- Takes the heat of a drone's motor controller out through the wall of its pod.
- Datum: motor axis at the inside face of the pod's cover; x along the arm, z outward, in mm.
- Cover: 2.5 thick, with a window 38.3 x 26.3 centred at x = -3. Countersunk M3 screws come through it at (±12.5, ±22.25).
- Nothing may stand out beyond the cover's outer face.
- Controller: flat face 36 x 28, centred at x = -3, bonded on with a heat-conducting adhesive; phase current up to 30 A.
- Room inside: 66 across. Its depth is 21, or 18 under the heads of the motor's screws, of which controller and plug take 13.
- Rain and rotor wash outside; the pod may be wet inside.
- 600 a year.

Heat must pass from a 36 x 28 mm face to the air through a window of nearly the same size, with nothing standing proud. The fins therefore go downward into the thickness.

A raised block, 38 x 26 mm, fills the window with 0.15 mm of play and ends flush with the cover. Seven grooves, 2 mm wide and 3.5 mm deep, leave eight fins of 1.5 mm. They give nearly three times the area of a plain face. The metal below them is 2.5 mm thick and spreads the heat from the controller.

Inside, a 3.5 mm flange overlaps the window's edge and widens to carry four M3 threads. The screws come from outside, so the controller's side stays flat for its bond.

I mill it from 6061 flat bar, which conducts well and cuts cleanly at this fin width. Black anodising protects it in the wet and helps it radiate.

The model, in CadQuery:

```python
"""Heat sink. Its fins stand flush in the cover's window; z = 0 lies against the cover's inside."""

import cadquery as cq

POD_FLOOR = 2.5
SINK_X, SINK_L, FINS, FIN_T, FIN_GAP, FIN_H = -3, 38, 8, 1.5, 2, 3.5
SINK_W = FINS * FIN_T + (FINS - 1) * FIN_GAP
SINK_SCREWS = (25, 44.5)
SINK_T = 3.5


def rounded_plate(length, width, r, height, x=0):
    return (
        cq.Workplane("XY", origin=(x, 0, 0))
        .rect(length, width)
        .extrude(height)
        .edges("|Z")
        .fillet(r)
    )


def sink_plan(height, more=0):
    return rounded_plate(SINK_L + 2 * more, SINK_W + 2 * more, 1.5 + more, height, SINK_X)


def sink_flange():
    return (
        sink_plan(-SINK_T, 2)
        .union(rounded_plate(SINK_SCREWS[0] + 7, SINK_SCREWS[1] + 7, 3.5, -SINK_T))
        .edges("|Z")
        .filter(
            lambda e: abs(abs(e.Center().y) - SINK_W / 2 - 2) < 0.3
            and abs(e.Center().x + SINK_SCREWS[0] / 2 + 3.5) < 1e-4
        )
        .fillet(1.6)
    )


sink = sink_flange().union(sink_plan(POD_FLOOR))
sink = (
    sink.copyWorkplane(cq.Workplane("XY", origin=(SINK_X, 0, POD_FLOOR)))
    .rarray(1, FIN_T + FIN_GAP, 1, FINS - 1)
    .slot2D(SINK_L - 3, FIN_GAP)
    .cutBlind(-FIN_H)
)
sink = (
    sink.copyWorkplane(cq.Workplane("XY"))
    .rarray(SINK_SCREWS[0], SINK_SCREWS[1], 2, 2)
    .circle(3 / 2)
    .cutBlind(-SINK_T)
)

result = sink
```
